This flexible link carries one phase of a 5 kV contactor from a moving stem to a fixed bar. The datum is the centre of the stem's upper end face, with the contacts open.

- Stem: 24 mm diameter, with an M10 thread on its axis. A clamping washer of 23 mm presses from above.
- Bar: 50.8 mm wide and upright. Its front face is 90 mm behind the datum and its lower end 58 above it; two M8 bolts sit 22 apart, 75 above the datum.
- The stem moves 8 mm down and back, and may overshoot by 1.5 upward, 200,000 times.
- 720 A continuous, in still air at 40 °C.
- An insulator of 60 mm diameter stands over the stem from 28 mm up.
- 1,200 a year.

The link must be thick for the current and thin for the bending. Thirty copper foils of 0.2 mm give both. Together they make 50 × 6 = 300 mm², or 2.4 A/mm² at 720 A, while each foil sees a thirtieth of the bending strain of a solid 6 mm bar.

The foils are stacked round a form and press-welded at both ends only, so they slide on each other between. The ends are then drilled, 10.5 for the stem and two 9 mm holes for the bar, and silvered for the joints.

The strip runs back from the stem, turns up in a bend of 28 mm inside radius, and lies flat against the bar. The wide bend spreads the 8 mm of movement over a long curve. The upright part stands 84 mm behind the axis, well clear of the insulator.

CAD program (build123d, mm):

```python
"""Shunt. Thirty copper foils 0.2 thick, press-welded at both ends, drawn as one strip about the stem's end."""

import math
from build123d import *

CLEAR = {3: 3.4, 4: 4.5, 5: 5.5, 6: 6.6, 8: 9, 10: 11, 12: 13.5}  # clearance holes, ISO 273 medium
SHAFT_Y = 224
POLE_ARM = 126  # from the contactor's shaft back to the stem's axis
BOTTLE_Y = SHAFT_Y + POLE_ARM
SHUNT_T = 6
SHUNT_W = 50
SHUNT_R = 28
SHUNT_NOSE, SHUNT_HOLE, SHUNT_H, SHUNT_BOLT_Z = 20, 10.5, 95, 75
BUS_BOLT_X = 11
RISER_Y = 440
RIGHT = (1, 0, 0)
FRONT = (0, -1, 0)
UP = (0, 0, 1)
SIDES = (-1, 1)
ON_FLOOR = (Align.CENTER, Align.CENTER, Align.MIN)


def sin(degrees):
    return math.sin(math.radians(degrees))


def cos(degrees):
    return math.cos(math.radians(degrees))


def outline(corners):
    """A flat face through corners (u, v), or (u, v, radius) where they are rounded."""
    points, turns, edges = [Vector(c[0], c[1]) for c in corners], [], []
    for k, (corner, point) in enumerate(zip(corners, points)):
        radius = corner[2] if len(corner) > 2 else 0
        back, on = (points[k - 1] - point).normalized(), (points[(k + 1) % len(points)] - point).normalized()
        half = back.get_angle(on) / 2
        run = radius * cos(half) / sin(half) if radius else 0
        turns.append((point + back * run, point + (back + on).normalized() * (radius / sin(half) - radius) if radius else None, point + on * run))
    for (start, middle, end), (following, _, _) in zip(turns, turns[1:] + turns[:1]):
        if middle is not None:
            edges.append(Edge.make_three_point_arc(start, middle, end))
        if (following - end).length > 1e-6:
            edges.append(Edge.make_line(end, following))
    face = Face(Wire(edges))
    return face if face.normal_at().Z > 0 else -face


def folded(path, thickness, radius):
    """The corners of a bent strip's section: path runs along one face, with the metal on its left; a point may carry its own inside radius."""
    points = [Vector(p[0], p[1]) for p in path]
    ways = [(b - a).normalized() for a, b in zip(points, points[1:])]
    lefts = [Vector(-way.Y, way.X) for way in ways]
    near, far = [], []
    for k, point in enumerate(points):
        before, after = lefts[max(k - 1, 0)], lefts[min(k, len(lefts) - 1)]
        across = point + (before + after) * (thickness / (1 + before.dot(after)))
        turn, inside = before.cross(after).Z, path[k][2] if len(path[k]) > 2 else radius
        radii = (0, 0) if abs(turn) < 1e-9 else (inside + thickness, inside) if turn > 0 else (inside, inside + thickness)
        near.append((point.X, point.Y, radii[0]))
        far.append((across.X, across.Y, radii[1]))
    return near + far[::-1]


def about(size, middle=0):
    return middle - size / 2, middle + size / 2


def along_x(corners, x, mode=Mode.ADD):
    """Extrudes a sketch in y, z from x[0] to x[1]."""
    extrude(Plane.YZ.offset(x[0]) * outline(corners), amount=x[1] - x[0], dir=RIGHT, mode=mode)


def facing(point, way):
    """A place at the point whose z points that way."""
    return Plane(origin=point, z_dir=way).location


def bosses(diameter, length, way, points, mode=Mode.ADD):
    with Locations(*[facing(point, way) for point in points]):
        Cylinder(diameter / 2, length, align=ON_FLOOR, mode=mode)


def holes(diameter, depth, way, points):
    bosses(diameter, depth, way, points, Mode.SUBTRACT)


riser = RISER_Y - BOTTLE_Y
with BuildPart() as shunt:
    along_x(folded([(-SHUNT_NOSE, 0), (riser, 0), (riser, SHUNT_H)], SHUNT_T, SHUNT_R), about(SHUNT_W))
    holes(SHUNT_HOLE, SHUNT_T, UP, [(0, 0, 0)])
    holes(CLEAR[8], SHUNT_T, FRONT, [(s * BUS_BOLT_X, riser, SHUNT_BOLT_Z) for s in SIDES])

result = shunt.part
```
